- Sits between the ball and the spring of a small relief valve, passes the spring's force on and keeps both centred.
- Datum: the ball's centre with the valve shut; distances run along the bore towards the spring.
- Ball: 3 mm, hardened steel. It lifts about 0.4 mm.
- Spring: 6.5 mm outside, 3.9 mm inside; its near end is at 3.15 mm, its far end at 11.65 mm. Force: 108 N.
- Bore: 7 mm. Relieved oil leaves through a 2.5 mm hole in its wall, centred at 1.2 mm, and must find its way there.
- Runs in mineral oil; opens rarely, but must then move freely.
- 20,000 a year.

Small, round and free of undercuts, this piece can be cold-headed complete. I use 23MnB4 bolt steel and harden it, since the ball presses on a narrow ring.

The front has a cone 0.6 mm deep with the angle of a drill point. The ball touches it on a circle of about 1.5 mm, inside the cone's rim, and so centres itself.

Behind it a collar of 6.2 mm takes the spring's end coil. It leaves 0.4 mm all round in the bore, so it can't bind. The collar's front slopes back from a 3.6 mm nose, because a square shoulder would cover more of the drain hole just beside it.

A stem of 3.6 mm stands inside the spring with 0.3 mm of play. It is 4 mm long and ends 4.5 mm short of the spring's far end, so it never touches what lies there.

The model, in CadQuery:

```python
"""Ball guide. Its nose is z = 0, 1.15 mm from the ball's centre; +z runs towards the spring."""

from math import radians, tan
import cadquery as cq

POINT = tan(radians(90 - 118 / 2))  # depth of a drill's point for each mm of radius
GUIDE_D, GUIDE_H, GUIDE_NOSE_D, GUIDE_CUP, GUIDE_STEM_D, GUIDE_STEM_L = 6.2, 2, 3.6, 0.6, 3.6, 4

guide = (
    cq.Workplane("XZ")
    .polyline([
        (0, GUIDE_CUP), (GUIDE_CUP / POINT, 0), (GUIDE_NOSE_D / 2, 0), (GUIDE_D / 2, GUIDE_H / 2), (GUIDE_D / 2, GUIDE_H),
        (GUIDE_STEM_D / 2, GUIDE_H), (GUIDE_STEM_D / 2, GUIDE_H + GUIDE_STEM_L), (0, GUIDE_H + GUIDE_STEM_L),
    ])
    .close()
    .revolve(360, (0, 0, 0), (0, 1, 0))
)

result = guide
```
